- Carries heat from a small optics block to the metal housing above it, in a pluggable transceiver.
- Datum: the block's top face, flat over 8.8 x 4.2 mm; the block is 5.0 mm wide, with its long edges rounded by 0.4 mm.
- Housing: a recess 6.4 x 4.4 mm, centred over the block; its floor is 0.75 mm above the datum and its rim 0.45 mm.
- The block is held at one end only and its optics are aligned to micrometres, so it may be pressed only gently; it may also sit up to 0.2 mm off its nominal place.
- Heat: 0.2 W; keep the rise across the joint under 5 K.
- Case at 0 to 70 °C, for years, without service.
- One per module, 200,000 a year.

A rigid bridge would push the optics out of line, and grease would not stay in a 0.75 mm gap. A soft sheet of ceramic-filled silicone, 3 W/mK, fills the gap and follows the block.

The sheet is 1.0 mm thick, so the gap squeezes it by 25%. If the block sits 0.2 mm low, the gap is 0.95 mm and a full 1.0 mm sheet still touches both faces, with only 0.05 mm to spare. Such sheet is commonly sold to ±10%, and a 0.9 mm piece would leave an air gap there, so order it at 1.0 to 1.1 mm and gauge each lot. The force on the block still has to be checked against its alignment, with the block 0.2 mm high: the gap is then 0.55 mm, and squeezes a 1.1 mm sheet by half.

The outline is 6 x 4 mm, which leaves 0.2 mm all round at the recess's rim. The recess locates the pad, and the open 0.45 mm below its rim lets the silicone bulge. Resistance is 0.75 / (3 x 24) x 1000 = 10 K/W, or 2 K at 0.2 W.

A plain rectangle with 0.5 mm corners is die-cut from sheet with little waste.

The part in FreeCAD (millimetres):

```python
"""Optics pad."""

import FreeCAD as App
import Part
from FreeCAD import Vector

PAD_T = 1.0
BLOCK_PAD_L = 6.0
BLOCK_PAD_W = 4.0
PAD_R = 0.5

pad = Part.makeBox(
    BLOCK_PAD_L,
    BLOCK_PAD_W,
    PAD_T,
    Vector(-BLOCK_PAD_L / 2, -BLOCK_PAD_W / 2, 0),
)
vertical_edges = [
    e
    for e in pad.Edges
    if abs(e.Vertexes[0].Z - e.Vertexes[1].Z) > PAD_T / 2
]
result = pad.makeFillet(PAD_R, vertical_edges)

Part.show(result)
```
